A servomotor beside a robot's forearm drives the roll axis through a toothed belt, and its pulley is to be designed. The belt is HTD 5M, 9 mm wide and 350 mm long. It runs at 105 mm centres, 1 to 1, to a pulley that guides the belt's edge on the motor's side, so this one must guide the other edge. The motor shaft is 14 mm across with a 5 mm key. The nearest wall is 32 mm from the shaft's axis. Peak torque is 3.1 Nm, with frequent reversals, at up to 4,730 rpm in a dry, closed box. The pulley must come off for a motor change. One goes into each of 800 robots a year.

Belt length and centres settle the teeth: (350 − 2 × 105) / 5 = 28 on each pulley. That makes the toothed part 43.4 mm across. The peak belt pull is 3.1 Nm / 22.3 mm = 139 N.

The pulley is 12 mm wide for the 9 mm belt. It has a single rim, 49 mm across and 1.2 mm thick. With the partner's rim on the other side, the belt is held at both edges. This pulley goes on last, pushed into the belt with its rim trailing. The rim leaves 7.5 mm to the wall.

C45 steel gives the keyway and the set-screw thread enough strength under reversing load. The blank and its 14 mm bore are turned on the bar, the grooves are milled, and the keyway is broached. One M4 set screw enters through a tooth groove and presses on the key. It sits below the groove, so the belt never touches it, and it keeps the pulley from creeping along the shaft.

The part in FreeCAD (millimetres):

```python
"""A4 motor pulley."""

import math

import FreeCAD as App
import Part
from FreeCAD import Vector

LEAD_IN = 0.5  # chamfer of the outer edges and of the bore's two mouths
MOTOR_SHAFT = 14
MOTOR_KEY = 5
BELT_PITCH = 5
BELT_LAND = 0.57
PULLEY_WIDTH = 12
PULLEY_RIM = 1.2
GROOVE = 3.3
GROOVE_DEPTH = 2.2
LARGE_TEETH = 28
PULLEY_SCREW_Z = 6.5
SCREW_HOLE = 4


def pulley_d(teeth):
    return teeth * BELT_PITCH / math.pi - 2 * BELT_LAND


def pulley_blank(teeth, bore):
    """The turned blank."""
    flange = (round(pulley_d(teeth)) + 6) / 2
    rim = pulley_d(teeth) / 2
    points = [
        (bore / 2 + LEAD_IN, 0),
        (flange - LEAD_IN, 0),
        (flange, LEAD_IN),
        (flange, PULLEY_RIM - LEAD_IN),
        (flange - LEAD_IN, PULLEY_RIM),
        (rim, PULLEY_RIM),
        (rim, PULLEY_WIDTH - LEAD_IN),
        (rim - LEAD_IN, PULLEY_WIDTH),
        (bore / 2 + LEAD_IN, PULLEY_WIDTH),
        (bore / 2, PULLEY_WIDTH - LEAD_IN),
        (bore / 2, LEAD_IN),
    ]
    wire = Part.makePolygon([Vector(r, 0, z) for r, z in points + points[:1]])
    return Part.Face(wire).revolve(Vector(0, 0, 0), Vector(0, 0, 1), 360)


def belt_groove(teeth):
    """The slot between two teeth, on the +X side."""
    r = GROOVE / 2
    x0 = pulley_d(teeth) / 2 - GROOVE_DEPTH + r
    x1 = x0 + GROOVE
    z = PULLEY_RIM
    wire = Part.Wire([
        Part.LineSegment(Vector(x0, -r, z), Vector(x1, -r, z)).toShape(),
        Part.Arc(Vector(x1, -r, z), Vector(x1 + r, 0, z), Vector(x1, r, z)).toShape(),
        Part.LineSegment(Vector(x1, r, z), Vector(x0, r, z)).toShape(),
        Part.Arc(Vector(x0, r, z), Vector(x0 - r, 0, z), Vector(x0, -r, z)).toShape(),
    ])
    return Part.Face(wire).extrude(Vector(0, 0, PULLEY_WIDTH))


teeth = LARGE_TEETH
bore = MOTOR_SHAFT
rim = pulley_d(teeth) / 2
key_top = bore / 2 + 2.3  # DIN 6885 hub depth
screw_seat = key_top - 0.3  # how far from the axis the pulley's set screw meets the key

wheel = pulley_blank(teeth, bore)

groove = belt_groove(teeth)
wheel = wheel.cut([groove.rotated(Vector(0, 0, 0), Vector(0, 0, 1), i * 360 / teeth) for i in range(teeth)])

keyway = Part.makeBox(key_top, MOTOR_KEY, PULLEY_WIDTH, Vector(0, -MOTOR_KEY / 2, 0))
wheel = wheel.cut(keyway)

screw_hole = Part.makeCylinder(
    SCREW_HOLE / 2, math.ceil(rim - screw_seat), Vector(rim, 0, PULLEY_SCREW_Z), Vector(-1, 0, 0)
)
wheel = wheel.cut(screw_hole)

result = wheel.removeSplitter()
Part.show(result)
```
